In our dispenser's two-motor arm, the right motor turns a link that moves a forearm, and we need that link, 300 a year. Measured from the upright shaft's axis and upper end, the shaft is 5 mm across with a flat 0.5 mm deep along its last 12 mm; the elbow's M3 pivot stands 63 mm out, where a 4.2 mm spacer ends 10.3 mm above the shaft and the forearm swings beneath; and a hardened pin, 3 × 20 mm, must hang from the link 8 mm out, towards the elbow, down to 15.6 mm below the shaft's end, where it runs in a stop slot. The motor turns with up to 0.18 N m, if the hand meets something as much as 9 N may act upwards at the wrist, 82 mm beyond the elbow, and the arm is wiped with ethanol.

The forearm swings below the link, so the link is a flat arm on top of a tall hub. The hub's 5 mm bore goes 10 mm over the shaft, and its flat floor stands on the shaft's end. That sets the height without measuring. An M3 set screw bears on the flat.

The hub is lengthened towards the elbow to hold the stop pin, pressed 9.4 mm deep. The motor loads the pin with 0.18 N m / 8 mm = 22.5 N.

The arm is 4 mm thick. It is 13 mm wide at a third of its length and 7.6 mm at the elbow, as the bending falls off outwards. The weakest place is the 3.1 mm pivot hole, with 4.5 mm of metal beside it. If this side took the whole 9 N, the stress there would be 9 × 82 / (4.5 × 4² / 6) = 62 MPa, where 6061-T6 yields at about 270.

Hub and arm are milled from one piece, so no joint between them can slip. Nickel plating takes the wiping.

CAD program (build123d, mm):

```python
"""Right link: x runs towards the elbow, and z = 0 is the hub's lower end, 10 mm below the shaft's upper end.

ARM_TOP and the constants that end in _Z are heights in the machine, where the shaft ends at 213.
"""

from build123d import *

TOWER_Z = 118
TOWER_T = 5
TOWER_H = 70
LID_Z = TOWER_Z + TOWER_T + TOWER_H
LINK = 63
HUB_R = 5.5
SET_SCREW_Z = 210
SHAFT_L = 20
STOP_R = 8
STOP_SEAT = 2.98
ARM_TOP = 221
BEARING_FLANGE = 0.8
SPACER = 1.5
RIGHT_HUB_Z, RIGHT_BLOCK_Z, RIGHT_LINK_Z, RIGHT_LINK_T = 203, 208, ARM_TOP + BEARING_FLANGE + SPACER, 4
UP = (Align.CENTER, Align.CENTER, Align.MIN)
CUT = Mode.SUBTRACT
FACING = {"+z": Rot(), "-z": Rot(X=180), "+x": Rot(Y=90), "-x": Rot(Y=-90), "+y": Rot(X=-90), "-y": Rot(X=90)}


def at(points, z=0, facing="+z"):
    """Places at plan points and one height, or at points in space, with their z axis facing one way."""
    return [Pos(*(*p, z)[:3]) * FACING[facing] for p in points]


def hub_holes(bottom, block_z):
    """Shaft bore, set screw and stop pin of a link whose hub ends at bottom; the bore's flat floor stands on the shaft's end."""
    deep = LID_Z + SHAFT_L - bottom
    with Locations(at([(0, 0)], 0, "-z")):
        CounterBoreHole(4.8 / 2, 5 / 2, deep - 0.5, deep)
    with Locations(at([(STOP_R, 0)], block_z - bottom, "-z")):
        Hole(STOP_SEAT / 2, 9.5)
    with Locations(at([(0, 0)], SET_SCREW_Z - bottom, "-x")):
        Cylinder(3 / 2, HUB_R + 1, align=UP, mode=CUT)


under = RIGHT_LINK_Z - RIGHT_HUB_Z
with BuildPart() as link:
    Cylinder(HUB_R - 1, under, align=UP)
    with BuildSketch(Plane.XY.offset(RIGHT_BLOCK_Z - RIGHT_HUB_Z)):
        SlotCenterPoint((STOP_R / 3, 0), (0, 0), 2 * HUB_R)
    extrude(amount=RIGHT_LINK_Z - RIGHT_BLOCK_Z)
    with BuildSketch(Plane.XY.offset(under)):
        with BuildLine():
            ThreePointArc((0, -HUB_R), (LINK / 3, -HUB_R - 1), (LINK, -3.8))
            ThreePointArc((LINK, -3.8), (LINK + 3.5, 0), (LINK, 3.8))
            ThreePointArc((LINK, 3.8), (LINK / 3, HUB_R + 1), (0, HUB_R))
            ThreePointArc((0, HUB_R), (-HUB_R, 0), (0, -HUB_R))
        make_face()
    extrude(amount=RIGHT_LINK_T)
    with Locations((LINK, 0)):
        Hole(3.1 / 2)
    hub_holes(RIGHT_HUB_Z, RIGHT_BLOCK_Z)

result = link.part
```
